This is the front wall and floor of a rack power strip's case, 4,000 a year, inside a cover 438 wide and 43 high (x from the middle, y back from the front, z up). Its wall passes two 94.8×31.2 outlet blocks at x -122.3 and -15.6, z 24, loaded 100 N either way; 3×2.5 lamps at z 5.6, in fours from x -153.7 and -47, 23.8 apart; a 41.2×33.2 display at (159, 22); 9.5 keys at x 191.2 and 204.8, z 11.5 and 27.5; a DE-9 plug at (101.7, 30.3); USB-A at x 93.5, z 8.4 and 18.2; USB-B at (111.5, 11.8); and pinholes at x 123.6, z 17 and 26. The rear pan's floor, 1 mm thick, starts at y 105 with screws at x 0 and ±194, y 109.5; the cover's lie at y 5 and 101.5, z 6.5 each end, and at y 11, same x, on top. A circuit board stands behind the wall on five clinched M3 standoffs with 4.2 shanks, at x 81.6 and 130, z 8 and 36, and at (212.4, 19.5). A thin-headed countersunk M3 screw comes up through the floor at x -75.5, y 89.5, into the spacer of another board. An M4 stud at x 208, y 114 earths the pan, and mains wires are tied down at x 58, 99 and 140, y 117.

One folded sheet can be both wall and floor, so I use 1 mm DC01 steel, punched, folded and powder coated.

The wall takes the hand loads, so it is folded at both edges: into the floor below and into a 16 mm lip above. The lip also gives the cover's top screws a place. Flanges 11 mm high at the sides take its end screws. A 1 mm sheet holds only two turns of M3, so each of these holes has a 1.1 mm extruded collar, which makes four.

At the seam the floor rises by one thickness on a 10 degree slope and runs on for 18 mm over the rear pan. The underside stays flush, and the lap takes clinched nuts for the seam screws. It also has an earth stud's hole and three raised saddles for cable ties.

The outlet cut-outs are 95.3 x 31.7, which gives 0.25 mm a side. That leaves only 1.1 mm of steel above the lamp holes, the wall's weakest place.

The part in CadQuery (millimetres):

```python
"""Front pan."""

from math import radians, tan
import cadquery as cq

WIDTH, DEPTH, HEIGHT = 440, 183, 44
T, BEND_R = 1, 0.6  # sheet and inside bend radius
KNEE = BEND_R + T  # from an outside face to the end of its bend
COVER_GAP = 0.2  # at each end, for paint and bending
PAN_X = WIDTH / 2 - T - COVER_GAP
WALL_X = PAN_X - COVER_GAP
FOLD_X = PAN_X - 2.8  # the long folds end at a corner relief
SEAM_Y, SEAM_GAP = 105, 0.2
LAP, JOGGLE_ANGLE, LIP, SIDE_FLANGE = 18, 10, 16, 11
JOGGLE_RUN = T / tan(radians(JOGGLE_ANGLE))
SIDE_BEND_END = SEAM_Y - JOGGLE_RUN - T
SCREW_XS = (-194, 0, 194)
SEAM_SCREW_Y = SEAM_Y + 4.5
TOP_SCREW_YS = (11, DEPTH - 11)  # the front row is in this part's lip, the rear row in the rear pan
VENT_Y = 101.5
END_SCREW_YS, END_SCREW_Z = (5, VENT_Y, DEPTH - 5), 6.5
M3 = 3
WALL_HOLE = 3.4
M4 = 4
HEAD_D, SINK_HOLE = 5.5, 4.1
COLLAR_H = 1.1  # with the sheet, four turns of M3 (0.7 d), which strip at about 2.5 kN
TIE_XS, TIE_Y, SADDLE, SADDLE_H = (58, 99, 140), SEAM_Y + 12, (14, 8), 2.5  # saddles as wide as two mains wires
M3_SHANK = 4.2
BLOCK_XS, OUTLET_PITCH = (-122.3, -15.6), 23.8
OUTLET_Z, LAMP_Z = 24, 5.6
BODY = (94.8, 31.2)
BLOCK_CUTOUT = (BODY[0] + 0.5, BODY[1] + 0.5)
GANG = [(k - 1.5) * OUTLET_PITCH for k in range(4)]
OUTLET_XS = [block + x for block in BLOCK_XS for x in GANG]
LAMP_HOLE = (3.4, 2.9)
LAMP_XS = [x + 4.3 for x in OUTLET_XS]
DISPLAY_AT = (159, HEIGHT / 2)
WALL_WINDOW = (43, 35)
KEYS = [(x, z) for x in (191.2, 204.8) for z in (27.5, 11.5)]
KEY_HOLE = 10.4
SERIAL_AT = (101.7, 30.3)
SERIAL_SHELL = (17.8, 9.2)
JACK_SCREW_PITCH = 25
SERIAL_CUTOUT = (SERIAL_SHELL[0] + 0.8, SERIAL_SHELL[1] + 0.8)
JACK_SCREWS = [(SERIAL_AT[0] + side * JACK_SCREW_PITCH / 2, SERIAL_AT[1]) for side in (-1, 1)]
USB_A_ATS, USB_A = [(93.5, 18.2), (93.5, 8.4)], (13.1, 5.7)  # USB type A socket
USB_B_AT = (111.5, 11.8)
USB_B = (14, 13)
PLAY = 0.8  # of a cut-out round a socket, before paint
STATUS_AT, RESET_AT, PINHOLE_D = (123.6, 26), (123.6, 17), 2.5
PAN_STUD = (208, SEAM_Y + LAP / 2)
SPACER_AT = (-75.5, 89.5)  # the lone screw in the underside
PANEL_POSTS = [(x, z) for x in (81.6, 130) for z in (8, 36)] + [(212.4, 19.5)]


def end(side, y, z, inward=0):
    """A place that faces the left (-1) or right (1) end, inward from its outside."""
    return cq.Plane((side * (WIDTH / 2 - inward), y, z), (0, 1, 0), (side, 0, 0))


def under(x, y, z=0):
    """A place that faces down."""
    return cq.Plane((x, y, z), (1, 0, 0), (0, 0, -1))


def grown(size, by=PLAY):
    return size[0] + by, size[1] + by


def rounded(sheet, places, radius):
    """The sheet with the edges whose middles are at the places rounded."""
    edges = [sheet.edges(cq.selectors.NearestToPointSelector(place)).val() for place in places]
    return sheet.newObject(edges).fillet(radius)


def dee(size):
    """The outline of a D-sub shell, its wide side up."""
    return cq.Sketch().trapezoid(size[0] + 0.8, size[1], 80, angle=180).vertices().fillet(2.5)


def collar(place):
    """An extruded collar behind a face of the sheet."""
    return cq.Workplane(place).workplane(offset=-T - COLLAR_H).circle((M3 + T) / 2).extrude(COLLAR_H)


def bridge(size, height, thickness):
    """A strap raised from sheet whose underside is z = 0, on ramps of 45 degrees."""
    foot, crown = size[0] / 2, size[0] / 2 - height
    underside = [(-foot, 0), (-crown, height), (crown, height), (foot, 0)]
    upside = [(x, z + thickness) for x, z in reversed(underside)]
    return cq.Workplane("XZ", origin=(0, size[1] / 2, 0)).polyline(underside + upside).close().extrude(size[1])


# lip, wall, floor and joggled lap, bent from one sheet
top = HEIGHT - T
joggle_y = SEAM_Y - JOGGLE_RUN
mitre = T / 2 * tan(radians(JOGGLE_ANGLE / 2))
outer = [(LIP, top), (0, top), (0, 0), (joggle_y + mitre, 0), (SEAM_Y + mitre, T), (SEAM_Y + LAP, T)]
inner = [(LIP, top - T), (T, top - T), (T, T), (joggle_y - mitre, T), (SEAM_Y - mitre, 2 * T), (SEAM_Y + LAP, 2 * T)]
section = cq.Workplane("YZ", origin=(-FOLD_X, 0, 0)).polyline(outer + inner[::-1]).close().extrude(2 * FOLD_X)
section = rounded(section, [(0, y, z) for y, z in inner[1:4] + [outer[4]]], BEND_R)
section = rounded(section, [(0, y, z) for y, z in outer[1:4] + [inner[4]]], KNEE)

flange = (
    cq.Workplane("XZ", origin=(0, KNEE, 0))
    .polyline([
        (FOLD_X - T, 0), (PAN_X, 0), (PAN_X, SIDE_FLANGE),
        (PAN_X - T, SIDE_FLANGE), (PAN_X - T, T), (FOLD_X - T, T),
    ])
    .close()
    .extrude(-(SIDE_BEND_END - KNEE))
)
flange_y = (KNEE + SIDE_BEND_END) / 2
flange = rounded(flange, [(PAN_X - T, flange_y, T)], BEND_R)
flange = rounded(flange, [(PAN_X, flange_y, 0)], KNEE)
flange = flange.union(  # the flange runs on beside the joggle
    cq.Workplane(origin=(PAN_X - T, KNEE, KNEE))
    .box(T, SEAM_Y - SEAM_GAP - KNEE, SIDE_FLANGE - KNEE, centered=False)
)

wall = cq.Workplane(origin=(0, T / 2, KNEE)).box(
    2 * WALL_X, T, HEIGHT - T - 2 * KNEE, centered=(True, True, False)
)
pan = section.union(flange).union(flange.mirror("YZ")).union(wall)

# openings in the wall
openings = cq.Workplane("XZ")
for places, size in (
    ([(x, OUTLET_Z) for x in BLOCK_XS], BLOCK_CUTOUT),
    ([(x, LAMP_Z) for x in LAMP_XS], LAMP_HOLE),
    ([DISPLAY_AT], WALL_WINDOW),
    (USB_A_ATS, grown(USB_A)),
    ([USB_B_AT], grown(USB_B)),
):
    openings = openings.pushPoints(places).rect(*size)
for places, d in (
    (KEYS, KEY_HOLE),
    ([STATUS_AT, RESET_AT], PINHOLE_D),
    (JACK_SCREWS, WALL_HOLE),
    (PANEL_POSTS, M3_SHANK),
):
    openings = openings.pushPoints(places).circle(d / 2)
shell = cq.Workplane("XZ", origin=(SERIAL_AT[0], 0, SERIAL_AT[1])).placeSketch(dee(SERIAL_CUTOUT)).extrude(-T)
pan = pan.cut(openings.extrude(-T)).cut(shell)

# holes in the lap
lap = cq.Workplane(origin=(0, 0, 2 * T))
pan = pan.copyWorkplane(lap).pushPoints([(x, SEAM_SCREW_Y) for x in SCREW_XS]).hole(M3_SHANK, T)
pan = pan.copyWorkplane(lap).pushPoints([PAN_STUD]).hole(M4, T)

# cable tie saddles
saddle = bridge(SADDLE, SADDLE_H, T)
for x in TIE_XS:
    slot = cq.Workplane(origin=(x, TIE_Y, T)).box(*SADDLE, T, centered=(True, True, False))
    pan = pan.cut(slot).union(saddle.translate((x, TIE_Y, T)))

pan = (
    pan.copyWorkplane(cq.Workplane(under(*SPACER_AT)))
    .pushPoints([(0, 0)])
    .cskHole(SINK_HOLE, HEAD_D, 90, depth=T)
)

threads = [end(side, y, END_SCREW_Z, T + COVER_GAP) for side in (-1, 1) for y in END_SCREW_YS[:2]]
threads += [cq.Plane((x, TOP_SCREW_YS[0], HEIGHT - T), (1, 0, 0), (0, 0, 1)) for x in SCREW_XS]
for place in threads:
    pan = pan.union(collar(place)).cut(cq.Workplane(place).circle(M3 / 2).extrude(-T - COLLAR_H))

result = pan
```
